The liquid line of a chiller's refrigerant circuit is a vertical stack of fittings: tee, expansion valve, solenoid valve, second tee and sight glass. Each must be joined to the next by a short straight piece, the same in all four gaps.

- The fittings are of copper and brass. Their sockets face each other on one axis, are 12.8 mm in bore and 10 mm deep, and take 12.7 mm tube.
- From the bottom of one socket to the bottom of the next is 50 mm. The 30 mm between the mouths is kept for a brazing torch.
- Refrigerant R-507 with ester oil. The safety valve opens at 31 bar.
- The piece after the expansion valve falls to −28 °C; the others carry warm liquid.
- The joints must stay tight for the machine's life without service.
- 160 a year.

A plain length of 12.7 mm copper tube does this job. Copper brazes readily to copper and brass, suits R-507 and its oil, and stays tough at −28 °C.

The tube is sawn 50 mm long, so it reaches the bottom of both 10 mm sockets and sets the distance between the fittings by itself. That leaves the 30 mm in the middle bare for the torch. In the 12.8 mm sockets it has 0.1 mm of play, a gap that draws the filler in.

Brazing softens the copper, so the wall is judged on soft metal. With a 1 mm wall, 31 bar gives 3.1 × 10.7 / (2 × 1) = 17 MPa, against about 40 MPa commonly allowed.

The ends are cut square and have no other features. One length for all four gaps means a single stop on the saw.

The part in CadQuery (millimetres):

```python
"""Liquid link."""

import cadquery as cq

# 1/2" copper tube
CU_1_2_D = 12.7
CU_1_2_WALL = 1
LINK_L = 50


def sleeve(d, inside, length):
    return cq.Workplane("XY").circle(d / 2).circle(inside / 2).extrude(length)


result = sleeve(CU_1_2_D, CU_1_2_D - 2 * CU_1_2_WALL, LINK_L)
```
